On this toy quadcopter the two rear rotors tilt together by hand: level, 45 degrees and upright. Design the piece that carries them.

Datum: hinge axis on the centre plane, ducts level, y aft, z up, in mm.
- Bearings: 3.45 bore, from x ±4.3 to ±5.6, split at axis height; the upper halves are screwed on once the shaft lies in the lower.
- Motors: 6 diameter, 15 long, upright at (±26.5, 13.8), upper face z -3.2. Each lifts 0.1 N and sends two 0.45 leads to the hinge.
- Propellers: 31 across.
- A sprung roller, 1.5 x 5, crosses the centre at y 3.3, presses forward with 3.9 N and can retreat 1.3.
- Stops between the bearings: level, a wall below the axis at y -1.5; upright, a ceiling behind it at z 0.9. Turning room aft: radius 4.1 within x ±1.7, 2.2 to ±2.6, then 3.6.
- Upright, each rotor's guard enters a 6.6 wide slot, from y -2.4 to 4.2.

It lands on its rear feet, z -20.2, after 1 m falls. 100,000 a year.

Both rotors must always share one angle, so ducts, arms and hinge shaft are a single polypropylene moulding. It flexes in a fall and needs no joints.

The 3.2 mm shaft carries a cam, 3 mm wide, for the roller. Its ramps meet the roller at 36 degrees, so at rest it holds 3.9 N x 3.3 mm x tan 36°, or 9.4 mN m before friction helps. Thrust asks for 2 x 0.098 N x 13.8 mm, or 2.7 mN m. A notch midway gives the 45 degree setting. A 3.8 mm collar leaves 0.15 mm of end play at each bearing, and two lugs of 3.3 mm radius meet the stops.

The rings are 6 mm deep to enter their slots. Each motor sits on crush ribs in a sleeve with a rounded foot, and its leads run in a channel under the arm. A central gate feeds both ducts alike.

The model, in CadQuery:

```python
"""Rear duct carrier, ducts level. Here y counts from the craft's middle and z from the floor: the brief's datum lies at (0, 12.7, 24.7)."""

import math
import cadquery as cq

ROTOR = 26.5  # rotor axes from the middle, each way
SHAFT_Y, SHAFT_Z, SHAFT_D = 12.7, 24.7, 3.2  # cross shaft of each pair of ducts; the rear one is the hinge
TILT = 90  # rear ducts, from level to upright
DRAFT = 1
SHUT_OFF = 3
RING_R, RING_WALL, RING_Z, RING_TOP, LIP_R = 17, 0.7, 20.8, 26.8, 18
FLARE_Z = 25.2  # where the bell mouth begins
SPOKE_D, SPOKE_ANGLE, SPOKE_RISE, SPOKE_Z = 1.2, 120, 18, 16.1  # their axes climb from SPOKE_Z on the rotor axis
SLEEVE_R, SLEEVE_TOP, FOOT_Z, FOOT_WALL, FOOT_ROUND = 3.9, 20.8, 4.5, 0.8, 2.6
STIRRUP_W, WINDOW_TOP = 4.4, 12.5
BORE_DRAFT, STIRRUP_DRAFT = 0.6, 0.8
ARM_W, ARM_ABOVE, ARM_BELOW = 3.4, 1.1, 2.1
GROOVE_W, GROOVE_ROOF = 1.5, 0.3  # the motor leads lie in the arm
CLIP_U, CLIP_L, CLIP_W, CLIP_T = 12.5, 1.8, 0.8, 0.8  # a clip under a window of the arm keeps them there
KNEE_NOTCH_W = 3.8
KNEE_U = (ROTOR - SHAFT_Y) * math.sqrt(2)  # rotor axis to the shaft's end, along the arm
GATE_PIP_D, GATE_PIP_TOP = 1.6, RING_TOP + 0.1
SADDLE_X = 4.3
COLLAR_D, COLLAR_END = 3.8, SADDLE_X - 0.15
STOP_R, STOP_W, STOP_FRONT, STOP_BACK = 3.3, 1.3, 1.5, 0.9  # two lugs; their faces lie so far before and behind the axis when level
CAM_W, CAM_RAMP_R, CAM_RAMP_ANGLE, CAM_NOTCH_ANGLE, CAM_TOOTH_R = 3, 3.9, 36, 33, 0.3  # the angles are pressure angles
ROLLER_D = 1.5
ROLLER_REST = 3.3
ROLLER_WING = 4
MOTOR_D, MOTOR_L, MOTOR_TOP = 6, 15, 21.5
MOTOR_GRIP, CRUSH_ANGLES, CRUSH_D = 0.2, (60, 120, 240, 300), 1  # ribs over the windows pinch the can by so much at half their height


def tan(degrees):
    return math.tan(math.radians(degrees))


def polar(radius, degrees):
    return radius * math.cos(math.radians(degrees)), radius * math.sin(math.radians(degrees))


def arc_middle(start, end, lean):
    """Halfway along the arc from start to end that sets out so many degrees off upright."""
    dx, dy = end[0] - start[0], end[1] - start[1]
    bulge = math.tan((math.radians(90 - lean) - math.atan2(dy, dx)) / 2) / 2
    return (start[0] + end[0]) / 2 - dy * bulge, (start[1] + end[1]) / 2 + dx * bulge


def spoke_z(radius):
    return SPOKE_Z + radius * tan(SPOKE_RISE)


def lead_groove():
    """Under the arm, from the sleeve to the shaft."""
    bend, roof = RING_R - 0.1, SHAFT_Z - SHAFT_D / 2 - 0.1
    start, end = SLEEVE_R + 0.05, KNEE_U + ARM_W
    side = [(start, spoke_z(start) + GROOVE_ROOF), (bend, spoke_z(bend) + GROOVE_ROOF), (KNEE_U - 1, roof), (end, roof), (end, WINDOW_TOP), (start, WINDOW_TOP)]
    low, high = (GROOVE_W / 2 + (SPOKE_Z - z) * tan(DRAFT) for z in (WINDOW_TOP, SHAFT_Z))
    front = [(low, WINDOW_TOP), (high, SHAFT_Z), (-high, SHAFT_Z), (-low, WINDOW_TOP)]
    return (
        cq.Workplane("XZ").polyline(side).close().extrude(GROOVE_W, both=True)
        .intersect(cq.Workplane("YZ").polyline(front).close().extrude(end))
    )


CLIP_Z = spoke_z(CLIP_U + CLIP_L / 2) - ARM_BELOW


def clip_window():
    """Through the arm's roof, down to the clip."""
    tall = ARM_BELOW + ARM_ABOVE
    spread = 2 * tall * tan(DRAFT)
    return (
        cq.Workplane("XY", origin=(CLIP_U, 0, CLIP_Z + CLIP_T))
        .rect(CLIP_L + 0.2, GROOVE_W)
        .workplane(offset=tall)
        .rect(CLIP_L + 0.2 + spread, GROOVE_W + spread)
        .loft()
    )


def motor_bore():
    """The motor's seat with its lead-in, its crush ribs, and room for the leads under it."""
    seat, floor, mouth = MOTOR_TOP - MOTOR_L, (1.1, FOOT_Z + FOOT_WALL), SLEEVE_TOP - 1
    low = MOTOR_D / 2
    waist = low + (WINDOW_TOP - seat) * tan(STIRRUP_DRAFT)
    high = waist + (mouth - WINDOW_TOP) * tan(BORE_DRAFT)
    bore = (
        cq.Workplane("XZ")
        .moveTo(0, floor[1])
        .lineTo(*floor)
        .tangentArcPoint((low - 0.55, seat), relative=False)
        .lineTo(low, seat)
        .lineTo(waist, WINDOW_TOP)
        .lineTo(high, mouth)
        .lineTo(high + 0.1, SLEEVE_TOP)
        .lineTo(0, SLEEVE_TOP)
        .close()
        .revolve()
    )
    tall, ring = mouth - WINDOW_TOP, (MOTOR_D - MOTOR_GRIP + CRUSH_D) / 2
    foot, neck = (CRUSH_D / 2 + way * tall / 2 * tan(BORE_DRAFT) for way in (1, -1))
    tip = SLEEVE_TOP - WINDOW_TOP
    rib = (
        cq.Workplane("XZ")
        .polyline([(0, 0), (foot, 0), (neck, tall), (0.1, tip), (0, tip)])
        .close()
        .revolve()
        .translate((ring, 0, WINDOW_TOP))
    )
    for turn in CRUSH_ANGLES:
        bore = bore.cut(rib.rotate((0, 0, 0), (0, 0, 1), turn))
    return bore


def sleeve_windows():
    """Two windows, which leave a stirrup under the motor."""
    top, reach = STIRRUP_W / 2, SLEEVE_R + 1
    foot = top - (WINDOW_TOP - FOOT_Z + 1) * tan(SHUT_OFF)
    return (
        cq.Workplane("YZ")
        .polyline([(foot, FOOT_Z - 1), (top, WINDOW_TOP), (reach, WINDOW_TOP), (reach, FOOT_Z - 1)])
        .close()
        .extrude(reach, both=True)
        .mirror("XZ", union=True)
    )


def duct():
    """Ring, spokes, arm and motor sleeve about the rotor axis."""
    inner = RING_R - RING_WALL
    lean = (FLARE_Z - RING_Z) * tan(DRAFT)
    waist = spoke_z(SLEEVE_R)
    throat, lip = (inner + lean, FLARE_Z), (LIP_R, RING_TOP)
    ring = (  # ring with its bell mouth
        cq.Workplane("XZ")
        .moveTo(*throat)
        .lineTo(inner, spoke_z(inner))
        .lineTo(inner, RING_Z)
        .lineTo(RING_R, RING_Z)
        .lineTo(RING_R + lean, FLARE_Z)
        .tangentArcPoint((LIP_R, RING_TOP - RING_WALL), relative=False)
        .lineTo(*lip)
        .threePointArc(arc_middle(throat, lip, 3 * DRAFT), throat)
        .close()
        .revolve()
    )
    heel = SLEEVE_R - (waist - FOOT_Z - FOOT_ROUND) * tan(DRAFT)
    sleeve = (  # sleeve, closed by a rounded foot
        cq.Workplane("XZ")
        .moveTo(0, FOOT_Z)
        .lineTo(heel - FOOT_ROUND, FOOT_Z)
        .tangentArcPoint((heel, FOOT_Z + FOOT_ROUND), relative=False)
        .lineTo(SLEEVE_R, waist)
        .lineTo(SLEEVE_R - (SLEEVE_TOP - waist) * tan(DRAFT), SLEEVE_TOP)
        .lineTo(0, SLEEVE_TOP)
        .close()
        .revolve()
    )
    body = ring.union(sleeve)

    start, end = SLEEVE_R - 0.45, RING_R - RING_WALL / 2
    spoke = (
        cq.Workplane(cq.Plane((start, 0, spoke_z(start)), (0, 1, 0), (1, 0, tan(SPOKE_RISE))))
        .circle(SPOKE_D / 2)
        .extrude((end - start) / math.cos(math.radians(SPOKE_RISE)))
    )
    for turn in (SPOKE_ANGLE, -SPOKE_ANGLE):
        body = body.union(spoke.rotate((0, 0, 0), (0, 0, 1), turn))

    # the lip is open above the arm
    body = body.cut(cq.Workplane("XY", origin=(RING_R, 0, SHAFT_Z)).box(4, KNEE_NOTCH_W, 4, centered=(True, True, False)))

    # arm, rising outside the ring to the shaft
    knee, root, heel = ARM_W / 2, MOTOR_D / 4, RING_R + 0.3
    top, under = ((KNEE_U + x, SHAFT_Z + z) for x, z in (polar(knee, 120), polar(knee, -45)))
    arm = (
        cq.Workplane("XZ")
        .moveTo(*under)
        .lineTo(heel, spoke_z(heel) - ARM_BELOW)
        .lineTo(root, spoke_z(root) - ARM_BELOW)
        .lineTo(root, spoke_z(root) + ARM_ABOVE)
        .lineTo(end, spoke_z(end) + ARM_ABOVE)
        .lineTo(end, SHAFT_Z)
        .lineTo(*top)
        .threePointArc((KNEE_U + knee, SHAFT_Z), under)
        .close()
        .extrude(ARM_W / 2, both=True)
    )
    for side in (1, -1):  # draft on the knee's cheeks
        wedge = [(side * ARM_W / 2, SHAFT_Z), (side * (ARM_W / 2 - 6 * tan(DRAFT)), SHAFT_Z - 6), (side * ARM_W, SHAFT_Z - 6), (side * ARM_W, SHAFT_Z)]
        arm = arm.cut(cq.Workplane("YZ").workplane(offset=end).polyline(wedge).close().extrude(6))

    clip = cq.Workplane("XY", origin=(CLIP_U, GROOVE_W / 2 - CLIP_W, CLIP_Z)).box(CLIP_L, CLIP_W + 0.2, CLIP_T, centered=(True, False, False))
    return (
        body.union(arm)
        .cut(lead_groove())
        .cut(clip_window())
        .union(clip)
        .cut(motor_bore())
        .cut(sleeve_windows())
    )


def shaft_plane():
    return cq.Workplane("YZ", origin=(0, SHAFT_Y, SHAFT_Z))


REAR_GATE = (0, SHAFT_Y)


def cam():
    """About the hinge, ducts level, x aft: two round ramps that mirror each other about the notch of the 45 degree setting."""
    notch = ROLLER_WING - ROLLER_D / 2 / math.cos(math.radians(CAM_NOTCH_ANGLE))
    x, y = polar(CAM_RAMP_R + ROLLER_D / 2, CAM_RAMP_ANGLE)
    centre = (ROLLER_REST - x, -y)
    along, across = polar(CAM_RAMP_R, 90 - CAM_NOTCH_ANGLE)
    gap = (
        shaft_plane()
        .transformed(rotate=(0, 0, -TILT / 2))
        .polyline([(notch, 0), (notch + along, -across), (notch + along, across)])
        .close()
        .extrude(CAM_W, both=True)
    )
    hinge = cq.Vector(0, SHAFT_Y, SHAFT_Z)
    return (
        shaft_plane().center(*centre).circle(CAM_RAMP_R).extrude(CAM_W / 2, both=True)
        .intersect(shaft_plane().center(-centre[1], -centre[0]).circle(CAM_RAMP_R).extrude(CAM_W, both=True))
        .cut(gap)
        .edges("|X")
        .filter(lambda edge: (edge.Center() - hinge).Length > ROLLER_REST)
        .fillet(CAM_TOOTH_R)
    )


one_duct = duct()
part = shaft_plane().circle(SHAFT_D / 2).extrude(SHAFT_Y, both=True)
for side in (1, -1):  # each duct's own x points along the arm
    turn = math.degrees(math.atan2(-1, -side))
    part = part.union(one_duct.rotate((0, 0, 0), (0, 0, 1), turn).translate((side * ROTOR, ROTOR, 0)))

# a collar sets it between the saddles
part = part.union(shaft_plane().circle(COLLAR_D / 2).extrude(COLLAR_END, both=True))

front, back = (math.sqrt(STOP_R**2 - y**2) for y in (STOP_FRONT, STOP_BACK))
for side in (1, -1):  # stop lugs
    part = part.union(
        shaft_plane()
        .workplane(offset=side * (COLLAR_END - STOP_W / 2))
        .moveTo(-STOP_FRONT, 0)
        .lineTo(-STOP_FRONT, -front)
        .threePointArc((0, -STOP_R), (STOP_BACK, -back))
        .lineTo(STOP_BACK, 0)
        .close()
        .extrude(STOP_W / 2, both=True)
    )

part = part.union(cam())
pip = cq.Solid.makeCone(GATE_PIP_D / 2 + 0.1, GATE_PIP_D / 2, GATE_PIP_TOP - SHAFT_Z, pnt=cq.Vector(*REAR_GATE, SHAFT_Z))
part = part.union(cq.Workplane(obj=pip))

result = part
```
